This housing holds a linear ball bushing under the carriage of a lift, which slides on four upright 30 mm rods. The bushing is 40 mm outside and 50 mm long. Its thin drawn shell comes 0.04 mm oversize and takes its working size from a 40 H7 seat.

Take the underside of the carriage plate as datum. The plate is 15 mm thick and has a 46 mm through bore round each rod, with four M6 threads on a 60 mm circle. At the bottom of the stroke a fixed collar on the rod comes up to 73.5 mm below the datum. At least 30 mm must stay free there for a finger.

The bushing carries up to 1.1 kN sideways. Cardboard dust is about. Make it for 80 pieces a year.

The finger room decides the height: 73.5 less 30 leaves 43.5 mm below the plate, and a 50 mm bushing doesn't fit into that. So it is sunk into the plate. The housing stands 40 mm proud, and a 14 mm spigot reaches up into the 46 mm bore. That leaves 33.5 mm for the finger.

The bushing is pressed in from the spigot end against a 2 mm lip, whose 33 mm bore clears the rod by 1.5 mm. Its middle lies 13 mm below the plate, so the side load has a short lever.

The body is 46 mm across, which leaves a 3 mm wall round the seat and 2 mm beside the screw heads. Steel keeps that thin wall to size when the shell goes in. Spigot, face and seat are turned in one chucking, so that the bushing stands square to the plate. The 10 mm flange is then squared to 58 mm and drilled on the mill. Nickel plating protects it.

The part in OpenSCAD (millimetres):

```openscad
// Lower bushing housing. Short, so that over 30 mm stay free for a finger above the rod collars at the bottom of the stroke.
// Drawn upside down: z = 0 lies on the underside of the carriage plate, and z points down from it.

$fn = 192;

CLEAR_6 = 6.6;
LEAD_IN = 0.5;
ROD_D = 30;
ROD_PLAY = 0.03;
BUSHING_D = 46;
BUSHING_H = 40;
BUSHING_W = 58;
BUSHING_CORNER_D = 74;
BUSHING_T = 10;
BUSHING_PCD = 60;
BUSHING_OD = 40;
BUSHING_SPIGOT = 14;
BUSHING_LIP = 2;

spigot = BUSHING_D - ROD_PLAY;
eps = 0.01;

// A turned piece, from [diameter, z] corners.
module turned(points) {
    rotate_extrude()
        polygon([for (p = points) [p[0] / 2, p[1]]]);
}

// A fitted bore with its lead-in, going up from z = 0.
module seat(d, depth) {
    translate([0, 0, -eps])
        cylinder(d = d, h = depth + eps);
    translate([0, 0, -eps])
        cylinder(r1 = d / 2 + LEAD_IN + eps, r2 = d / 2, h = LEAD_IN + eps);
}

module flange() {
    linear_extrude(BUSHING_T)
        intersection() {
            square(BUSHING_W, center = true);
            circle(d = BUSHING_CORNER_D);
        }
}

module housing() {
    difference() {
        union() {
            flange();
            turned([
                [0, -BUSHING_SPIGOT],
                [spigot - 1, -BUSHING_SPIGOT],
                [spigot, 0.5 - BUSHING_SPIGOT],
                [spigot, 0],
                [BUSHING_D, 0],
                [BUSHING_D, BUSHING_H - 1],
                [BUSHING_D - 2, BUSHING_H],
                [0, BUSHING_H]
            ]);
        }

        translate([0, 0, -BUSHING_SPIGOT])
            seat(BUSHING_OD, BUSHING_SPIGOT + BUSHING_H - BUSHING_LIP);

        translate([0, 0, BUSHING_H - BUSHING_LIP - eps])
            cylinder(d = ROD_D + 3, h = BUSHING_LIP + 2 * eps);

        for (angle = [45 : 90 : 315])
            rotate([0, 0, angle])
                translate([BUSHING_PCD / 2, 0, -eps])
                    cylinder(d = CLEAR_6, h = BUSHING_T + 2 * eps);
    }
}

housing();
```
